One removable carrier should hold the equipment in a submarine's dry box.

- Datum: centre of the 132 x 192 mm room (8.5 mm corners), on its ledges; y forward. Floor at -6; lid at 50, pressed inward by the water.
- M3 threads: (±22, -90), (±58, 20).
- Bladder: 96 x 53 x 33 mm on the floor, at y = 8.5; it must be held to 150 ml. Its elbow leaves to starboard at y = -7, 19 up, and a stub for a pressure switch leaves forward at x = -13.5, 12.5 up.
- Cover and board: screws at (±47, -16.5) and (±47, 33.5), seat at 27.2. The full bladder lifts the cover's tongue against a switch, which stops the filling at 150 ml; the pressure switch also stops it, at 20 mbar.
- Battery: 114 to 120 x 18 x 42 mm, at y = 85.5. Its pull ribbon, 16 mm wide, runs under it at x = -15.
- Leak probe on the floor: its plug comes up at (-9, 51), through an 8 mm hole.
- Yaw servo: output at (21, -62), ears at 16.5.
- Pitch servo's bridge: screws at (-21.5, -75.8) and (-21.5, -30.8), in 8.3 mm sockets from 16.5 up to 17.5.
- Pump bracket: screws at (31.5, 40.6) and (31.5, 71.4), seat at 10; tenon 8 x 20 mm at (40, 56).
- Pushrods cross the aft wall at x = 0 and 11, and end in links at y = -48 and -62; shafts and nipples beyond x = ±45 end short of y = -85. The carrier lifts past them.
- The motors lie above its aft half, come out before it, and reach 67 °C.
- 60 a year.

So many seats at different heights in one piece call for a print. Motors at 67 °C are too near PETG's softening point for comfort, so I use ASA.

The base is 2.5 mm thick and 0.4 mm clear of the walls. It is open under the bladder, which stands on the box's floor inside a cage with 1.2 mm walls. The cage doesn't hold the filling to 150 ml by itself: floor, walls and cover enclose about 170 ml, of which the bladder's skin takes only 9 or so. It keeps the bladder in shape, so that the full bladder lifts the cover's tongue, and the switch there stops the pump.

Pillars rise to each seat, so bridge, bracket and board are screwed from above. The bridge's pillars enter its sockets by 1 mm and so locate it. The yaw servo slides between two posts. A fence leaves 2.3 mm at each end of a 116 mm pack. A 10 mm post ends 0.1 mm under the lid and supports it against water pressure.

A slot from the aft edge clears the pushrods, and the aft corners are cut away past shafts and nipples, so the tray lifts straight out once motors, leads, inlet hose and pushrod links are off and the yaw servo's arm, which lies under its link, is swung aside.

The part in build123d (millimetres):

```python
"""Tray. Carries servos, pump, board, battery and radio, and cages the bladder. Built in the boat's coordinates, where the brief's datum is (0, 300, 46)."""

from build123d import *

SIDES = (-1, 1)  # port, starboard
JET_Z = 80
PITCH_ARM = 14  # pitch pushrod below the yaw pushrod
BALL_H = 5
PUSH_X = 11
PITCH_Z = JET_Z - PITCH_ARM
SERVO_ARM, SERVO_TOP, SERVO_HOLES = 10, 15, (-19.2, 8.6)  # micro servo: arm, its top above the ears, ear holes
SERVO_CASE = (22.8, 12.2)
SERVO_AX = 6.1
SERVO_BALL = SERVO_TOP + BALL_H / 2
PITCH_SERVO = (-SERVO_BALL, 252, PITCH_Z - SERVO_ARM)
YAW_SERVO = (PUSH_X + SERVO_ARM, 238, JET_Z - SERVO_BALL)
BRIDGE_X, BRIDGE_Y, BRIDGE_Z = PITCH_SERVO[0] - 4, PITCH_SERVO[1] + SERVO_AX - SERVO_CASE[0] / 2, PITCH_SERVO[2] + 6.5  # middle of its underside
BRIDGE, BRIDGE_PILLAR, BRIDGE_SOCKET = (45, 11, 3.5), 8, 1  # between its screws, width, thickness; the tray's pillars, and how far they enter it
BRIDGE_SCREWS = [(BRIDGE_X, BRIDGE_Y + k * BRIDGE[0] / 2) for k in SIDES]
BOX_W, BOX_L, BOX_H, BOX_WALL, BOX_Y, BOX_Z, BOX_R = 140, 200, 60, 4, 300, 36, 8.5  # BOX_R: inside corners
BOX_TOP = BOX_Z + BOX_H
ROOM = (BOX_W - 2 * BOX_WALL, BOX_L - 2 * BOX_WALL)
ROOM_AFT = BOX_Y - ROOM[1] / 2
LEDGE_Z = 46
BLADDER, BLADDER_Y = (96, 53, 33), 308.5
HOSE_Z = 57
TRAY_T, TRAY_SPOTFACE = 2.5, 0.5
TRAY_Z = LEDGE_Z + TRAY_T
TRAY_SCREWS = [(s * x, y) for s in SIDES for x, y in ((22, 210), (58, 320))]
TRAY_SLOT, TRAY_CORNER = (-4, 14.7, 259), (45, 220)  # cut away under the pushrods, and under shafts and nipples, so that it lifts out past them
POST_Y, POST_D = 273, 10
PUMP_AT = (44, 356, HOSE_Z + 9)
PUMP_BRACKET, PUMP_TENON, PUMP_FOOT, PUMP_FOOT_Z, PUMP_FOOT_Y = (37.5, 8), 20, (9, 5.6, 3), 56, 15.4  # width, thickness; feet: size, underside, from the axis
PUMP_FEET = [(PUMP_AT[0] - PUMP_BRACKET[1] - PUMP_FOOT[0] / 2, PUMP_AT[1] + k * PUMP_FOOT_Y) for k in SIDES]
NECK_Y, NECK_Z = 304, 65  # tip of the bladder's elbow
CAGE_T = 1.2
COVER_Z = BOX_Z + BOX_WALL + BLADDER[2] + 0.2
BATTERY, BATTERY_Y, BATTERY_ROOM = (116, 18, 42), 385.5, 2.3  # room at each end, for packs of 114 to 120
RIBBON = (16, 0.4)
RIBBON_X = -15
BOARD_HOLES = [(s * 47, t * 25) for s in SIDES for t in SIDES]
SENSOR = (20, 10, 20)
SENSOR_AT = (-13.5, 366)
SENSE_Z = TRAY_Z + SENSOR[2] / 2
PROBE_AT = (-9, 351)
BASE = (Align.CENTER, Align.CENTER, Align.MIN)
HANG = (Align.CENTER, Align.CENTER, Align.MAX)
Y = Vector(0, 1, 0)


def across(y):
    """Sketch plane across the boat at y: its axes are x and z, and it extrudes aft."""
    return Plane.XZ.offset(-y)


PILOT_SMALL = 1.9
PILOT_DEPTH = 8

case_y = SERVO_AX - SERVO_CASE[0] / 2
with BuildPart() as tray:
    with BuildSketch(Plane.XY.offset(LEDGE_Z)):
        with Locations((0, BOX_Y)):
            RectangleRounded(ROOM[0] - 0.8, ROOM[1] - 0.8, BOX_R)
        with Locations((0, BLADDER_Y)):
            RectangleRounded(BLADDER[0] + 1, BLADDER[1] + 1, 14, mode=Mode.SUBTRACT)
        with Locations(PROBE_AT):
            Circle(4, mode=Mode.SUBTRACT)  # passes the probe's plug
        with Locations((PUMP_AT[0] - PUMP_BRACKET[1] / 2, PUMP_AT[1])):
            Rectangle(PUMP_BRACKET[1] + 0.4, PUMP_TENON + 0.4, mode=Mode.SUBTRACT)
        left, right, end = TRAY_SLOT
        with Locations(((left + right) / 2, ROOM_AFT)):
            RectangleRounded(right - left, 2 * (end - ROOM_AFT), 3, mode=Mode.SUBTRACT)
        with Locations(*[(s * BOX_W / 2, ROOM_AFT) for s in SIDES]):
            RectangleRounded(BOX_W - 2 * TRAY_CORNER[0], 2 * (TRAY_CORNER[1] - ROOM_AFT), 3, mode=Mode.SUBTRACT)
    extrude(amount=TRAY_T)
    with Locations(*[(x, y, TRAY_Z) for x, y in TRAY_SCREWS]):
        CounterBoreHole(1.7, 3.2, TRAY_SPOTFACE)
    # Yaw servo: it slides in from the slot between two posts, and its lead under the fore one, which is open to that side
    x, y, z = YAW_SERVO
    with Locations((x - SERVO_CASE[1] / 2, y + case_y, LEDGE_Z)):
        Box(SERVO_CASE[1] + 3, SERVO_CASE[0] + 12, z - LEDGE_Z, align=(Align.MIN, Align.CENTER, Align.MIN))
    with Locations((x, y + case_y, LEDGE_Z)):
        Box(SERVO_CASE[1] + 0.8, SERVO_CASE[0] + 0.5, 30, align=BASE, mode=Mode.SUBTRACT)
    with BuildSketch(across(y + SERVO_AX)):
        Polygon((x + 2.5, TRAY_Z), (x + 2.5, TRAY_Z + 4.5), (x - 4, TRAY_Z + 11), (x - 4, z), (x - 7, z), (x - 7, TRAY_Z), align=None)
    extrude(amount=8, dir=Y, mode=Mode.SUBTRACT)
    with Locations(*[(x, y + d, z) for d in SERVO_HOLES]):
        Hole(PILOT_SMALL / 2, PILOT_DEPTH)
    # Pillars of the pitch servo's bridge
    with Locations(*[(x, y, BRIDGE_Z + BRIDGE_SOCKET) for x, y in BRIDGE_SCREWS]):
        Cylinder(BRIDGE_PILLAR / 2, BRIDGE_Z + BRIDGE_SOCKET - TRAY_Z, align=HANG)
        chamfer(tray.edges(Select.LAST).group_by(Axis.Z)[-1], 0.4)
        Hole(2, 5.5)  # M3 heat-set inserts
    # The bladder's cage, slotted for its elbow and its stub
    with BuildSketch(Plane.XY.offset(TRAY_Z)):
        with Locations((0, BLADDER_Y)):
            RectangleRounded(BLADDER[0] + 1 + 2 * CAGE_T, BLADDER[1] + 1 + 2 * CAGE_T, 14 + CAGE_T)
            RectangleRounded(BLADDER[0] + 1, BLADDER[1] + 1, 14, mode=Mode.SUBTRACT)
    extrude(amount=COVER_Z - TRAY_Z)
    with Locations((BLADDER[0] / 2, NECK_Y - 11, NECK_Z - 3.5)):
        Box(8, 7, BLADDER[2], align=BASE, mode=Mode.SUBTRACT)
    with Locations((SENSOR_AT[0], BLADDER_Y + BLADDER[1] / 2, SENSE_Z - 3.5)):
        Box(7, 8, BLADDER[2], align=BASE, mode=Mode.SUBTRACT)
    # Centre post under the lid, and the posts of cover and board
    with Locations((0, POST_Y, TRAY_Z)):
        Cylinder(POST_D / 2, BOX_TOP - TRAY_Z - 0.1, align=BASE)
    with Locations(*[(x, BLADDER_Y + y, COVER_Z) for x, y in BOARD_HOLES]):
        Cylinder(3.5, COVER_Z - LEDGE_Z, align=HANG)
        Hole(PILOT_SMALL / 2, PILOT_DEPTH + 1)
    # Pillars of the pump's bracket
    with Locations(*[(x, y, PUMP_FOOT_Z) for x, y in PUMP_FEET]):
        Box(PUMP_FOOT[0] - 1, PUMP_FOOT[1], PUMP_FOOT_Z - TRAY_Z, align=HANG)
        Hole(PILOT_SMALL / 2, PILOT_DEPTH)
    # Fence round the battery
    with Locations((0, BATTERY_Y - BATTERY[1] / 2 - 1.2, TRAY_Z)):
        Box(60, 2, 14, align=BASE)
    with Locations(*[(s * (BATTERY[0] / 2 + BATTERY_ROOM + 1), BATTERY_Y - 1, TRAY_Z) for s in SIDES]):
        Box(2, 12, 14, align=BASE)
    with Locations((RIBBON_X, BATTERY_Y, TRAY_Z - 0.5)):  # way for the pull ribbon
        Box(RIBBON[0] + 1, BATTERY[1] + 5, 20, align=BASE, mode=Mode.SUBTRACT)

result = tray.part
```
